- Job: hangs a rocking wheel arm under the base plate of a delivery robot.
- Datum: the pivot axis, which runs across the robot; y is rearward, z up.
- Above: the plate's flat underside at z = 15 mm. It offers two M4 threads at x = ±8, y = 20, and an M6 screw passes up at x = 0, y = -23 into a post.
- Arm: 35 mm wide, and 37 mm over its bush flanges, turning on a 9.95 mm pin. Its boss reaches 10 mm above the axis and its corner rises to 11.3 mm as it swings from -4.5 to 8 degrees. The arm's raised nose begins at y = -45. The drive wheel's middle lies 51.5 mm outboard of the arm's, and the floor 85 mm below the axis.
- Load: 200 N upward at rest, 600 N over bumps, and 100 N sideways.
- Dry indoor air, floor dust, wet mopping.
- 4,000 a year.

Both pin holes must stay in line, so I make one U instead of two brackets. It is 3 mm mild steel flat bar, 60 mm wide, bent first and then drilled and reamed in line through both cheeks. Zinc plating covers it against mop water.

The inside width is 37.7 mm, which leaves the arm 0.7 mm of end play. The web's inner face lies at 12 mm, 0.7 mm above the boss corner at full swing, and its outer face meets the plate at 15 mm. The bends are tighter: their 3 mm inner radius leaves the boss's square side edges 0.17 mm with the arm centred, and when the arm slides 0.35 mm to one side they overlap by 0.04 mm. A wider fork wouldn't help, as the arm would only slide further, so I ask the arm's designer for a 1 mm chamfer along both upper side edges of the boss. It leaves 0.5 mm there with the arm fully to one side.

The cheeks run down to 12 mm below the axis and leave 7 mm of steel under each 10 mm hole. The wheel stands outboard of the fork, so the cheeks don't share a bump evenly. If the wheel takes all of it, the outer cheek carries 600 × (51.5 + 20.35) / 40.7 = 1,059 N, which presses its hole with 1,059 / (3 × 10) = 35 MPa. The inner cheek then pulls down with 459 N and bends the web at the M6 hole by at most 459 × 20.35 / 80 = 117 MPa, half of the 235 MPa at which the steel yields. A side load of 100 N on one cheek, 12 mm from the web, gives 1,200 / 90 = 13 MPa. It comes from the floor, so it also tips the arm. If it pushes the wheel outward during a bump, the inner cheek pulls down with 100 × 85 / 40.7 = 209 N more, and the web at the M6 hole sees up to (459 + 209) × 20.35 / 80 = 170 MPa, still below the 235 MPa. The bar ends at y = -32, short of the arm's nose. The web has 4.5 mm holes for the M4 screws and 6.6 mm for the M6.

CAD program (FreeCAD, mm):

```python
"""Pivot fork. About the pivot."""

import FreeCAD as App
import Part
from FreeCAD import Vector

CLEAR = {3: 3.4, 4: 4.5, 5: 5.5, 6: 6.6, 8: 9, 10: 11}  # ISO 273, medium
SIDES = (1, -1)
UP = Vector(0, 0, 1)
RIGHT = Vector(1, 0, 0)


def both(points):
    """Points on the right, then their mirror images on the left."""
    return [(s * x, *rest) for s in SIDES for x, *rest in points]


MAIN_LOW = 100
PIVOT_Z = 85
PIVOT_D = 10
FORK_T, FORK_GAP, FORK_LOW, FORK_YS, FORK_HOLES, FORK_POST_Y = 3, 37.7, -12, (-32, 28), both([(8, 20)]), -23


def level(points, z):
    return [(x, y, z) for x, y in points]


def holes(d, points, way, depth):
    return [Part.makeCylinder(d / 2, depth, Vector(*p), way) for p in points]


def block(x, top, r):
    """Block from -x to x and up to top, its two long top edges rounded to r."""
    box = Part.makeBox(2 * x, FORK_YS[1] - FORK_YS[0], top - FORK_LOW, Vector(-x, FORK_YS[0], FORK_LOW))
    edges = [e for e in box.Edges if e.CenterOfMass.z > top - 0.01 and abs(e.CenterOfMass.x) > x - 0.01]
    return box.makeFillet(r, edges)


x, top = FORK_GAP / 2, MAIN_LOW - FORK_T - PIVOT_Z
# Sheet bent at an inner radius of its thickness
fork = block(x + FORK_T, top + FORK_T, 2 * FORK_T).cut(block(x, top, FORK_T))
fork = fork.cut(
    holes(PIVOT_D, [(-FORK_GAP, 0, 0)], RIGHT, 2 * FORK_GAP)
    + holes(CLEAR[6], [(0, FORK_POST_Y, top)], UP, FORK_T)
    + holes(CLEAR[4], level(FORK_HOLES, top), UP, FORK_T)
)

result = fork.removeSplitter()
Part.show(result)
```
